On this band saw the frame swivels for mitre cuts, and the operator reads the angle off its hub.

Datum: the swivel's upright axis, and the flat top of the hub.

- Hub: turns with the saw frame, by 0 to 45°, anticlockwise seen from above. A milled band of 100 mm radius and 18 mm height runs round it just under its top, over 200° of arc. The scale goes there.
- Pointer: fixed to the table above the hub, at the same radius. Its lower edge is 0.5 mm above the hub's top. The zero mark stands under it when the saw is square. The milled band then reaches 15° past it, anticlockwise seen from above.
- Reading: from 0 to 45° in steps of 2.5°, with every 5° easy to pick out.
- Coolant, chips and wiping with rags must not remove the marks.
- No load.
- Yearly number: 1,500.

Marks that survive chips and rags have to be cut in, not printed. On a curved hub that would need a turning fixture, so I engrave a flat strip and then roll it to the 100 mm radius. Aluminium 5052, 0.8 mm thick, rolls easily, and black anodising protects it from the coolant. The sheet is anodised before it is engraved, so that the marks show as bright metal on black; anodised afterwards, they would be as black as the face. Rolling stretches the face by 0.4%, which may craze the anodising finely, but bare 5052 stands the coolant too.

The strip is 17.5 mm high and sits in the 18 mm band. It has 19 marks, 0.3 mm wide and 0.3 mm deep. At its face 2.5° is 4.4 mm, wide enough to read while standing. Marks at every 5° are 8.5 mm long, those between them 4.5. All begin 0.5 mm below the upper edge, close under the pointer.

The figures 0, 15, 30 and 45 stand under their marks. Without them the operator would have to count up to nine long marks, and could easily set the saw 5° wrong. With them every long mark has a figure or stands next to one that has. The figures are 5 mm high, in the 8.5 mm that is free under the long marks, which leaves 1.75 mm above and below. Their strokes are straight, and as wide and deep as the marks, so the same cutter engraves both.

The strip covers 65°, which is 10° more than the marks at either end. There two grooved pins of 2.5 mm hold it, through holes of 2.8 mm. They stand 6°, or 10.6 mm, outside the last marks, so their heads cover none.

The model, in build123d:

```python
"""Scale. z runs up the swivel's axis from the floor, so the hub's top lies at 523. Angles run anticlockwise from x, with the saw square."""

import math
from build123d import *

ADD = Mode.ADD
CUT = Mode.SUBTRACT
X, Y, Z = Vector(1, 0, 0), Vector(0, 1, 0), Vector(0, 0, 1)
ORIGIN = (0, 0, 0)


def at(point, way=Z, across=None):
    """The place with its origin at point, its z along way and its x along across."""
    way = Vector(way).normalized()
    guide = Vector(across) if across is not None else (Y if abs(way.X) > 0.9 else X)
    return Plane(origin=point, x_dir=guide - way * guide.dot(way), z_dir=way).location


def spot(frame, point=ORIGIN):
    return (frame * Pos(point)).position


def heading(frame, way):
    return spot(frame, way) - spot(frame)


def about(size, middle=0):
    return middle - size / 2, middle + size / 2


def polar(radius, angle, z=0):
    return Vector(radius * math.cos(math.radians(angle)), radius * math.sin(math.radians(angle)), z)


MITRE = 45
HUB_TOP = 523
TABLE_R = 100
POINTER_ANGLE = 85
SCALE_H = 18
SCALE_T = 0.8
SCALE_PIN_D = 2.5
SCALE_ARC = (POINTER_ANGLE - MITRE - 10, POINTER_ANGLE + 10)
TICKS = [(POINTER_ANGLE - 2.5 * k, 5 if k % 2 else 9) for k in range(19)]  # angle, and how far below the hub's top the mark ends
SCALE_PINS = [(POINTER_ANGLE + a, HUB_TOP - SCALE_H / 2) for a in (6, -MITRE - 6)]  # angle, height
FIGURES, FIGURE_Z, DIGIT_PITCH = ("0", "15", "30", "45"), HUB_TOP - 13.25, 2.3  # height of their middle; degrees from digit to digit
W, H = 1.35, 2.35  # half a digit's width and height, to the middle of its strokes
DIGITS = {  # the cutter's way: across, height
    "0": [(-W, -H), (-W, H), (W, H), (W, -H), (-W, -H)],
    "1": [(-W, H), (0, H), (0, -H), (-W, -H), (W, -H)],
    "3": [(-W, H), (W, H), (W, 0), (-W, 0), (W, 0), (W, -H), (-W, -H)],
    "4": [(-W, H), (-W, 0), (W, 0), (W, H), (W, -H)],
    "5": [(W, H), (-W, H), (-W, 0), (W, 0), (W, -H), (-W, -H)],
}


def outline(corners):
    """A sketch through corners (x, y), or (x, y, radius) where they are rounded."""
    with BuildSketch() as sketch:
        with BuildLine():
            Polyline(*[corner[:2] for corner in corners], close=True)
        make_face()
        for x, y, radius in (corner for corner in corners if len(corner) > 2):
            fillet(sketch.vertices().sort_by_distance((x, y, 0))[0], radius)
    return sketch.sketch


def block(x, y, z, mode=ADD, frame=Pos()):
    with Locations(frame * Pos(sum(x) / 2, sum(y) / 2, sum(z) / 2)):
        Box(abs(x[1] - x[0]), abs(y[1] - y[0]), abs(z[1] - z[0]), mode=mode)


def bosses(diameter, places, way, length, mode=ADD):
    with Locations(*[at(place, way) for place in places]):
        Cylinder(diameter / 2, length, align=(Align.CENTER, Align.CENTER, Align.MIN), mode=mode)


def holes(diameter, places, way, depth):
    bosses(diameter, places, way, depth, CUT)


def turned(profile, mode=ADD, frame=Pos(), arc=360):
    """Revolves corners (radius, z) about the frame's z."""
    sketch = outline(profile) if isinstance(profile, list) else profile
    revolve(frame * Plane.XZ.location * sketch, Axis(spot(frame), heading(frame, Z)), arc, mode=mode)


def curved_plate(arc, z, pins):
    turned([(TABLE_R, z[0]), (TABLE_R + SCALE_T, z[0]), (TABLE_R + SCALE_T, z[1]), (TABLE_R, z[1])], frame=Rot(0, 0, arc[0]), arc=arc[1] - arc[0])
    for angle, height in pins:
        holes(SCALE_PIN_D + 0.3, [polar(TABLE_R - 1, angle, height)], polar(1, angle), 3)


with BuildPart() as plate:
    curved_plate(SCALE_ARC, (HUB_TOP - SCALE_H + 0.5, HUB_TOP), SCALE_PINS)
    for angle, length in TICKS:
        block(about(0.6, TABLE_R + SCALE_T), about(0.3), (HUB_TOP - length, HUB_TOP - 0.5), CUT, Rot(0, 0, angle))
    with BuildPart(mode=CUT):  # figures; each digit is square to the face at its own angle
        for figure in FIGURES:
            for k, digit in enumerate(figure):
                angle = POINTER_ANGLE - int(figure) + DIGIT_PITCH * (k - (len(figure) - 1) / 2)
                for (y0, z0), (y1, z1) in zip(DIGITS[digit], DIGITS[digit][1:]):
                    block(about(0.6, TABLE_R + SCALE_T), about(abs(y1 - y0) + 0.3, (y0 + y1) / 2), about(abs(z1 - z0) + 0.3, FIGURE_Z + (z0 + z1) / 2), frame=Rot(0, 0, angle))

result = plate.part
```
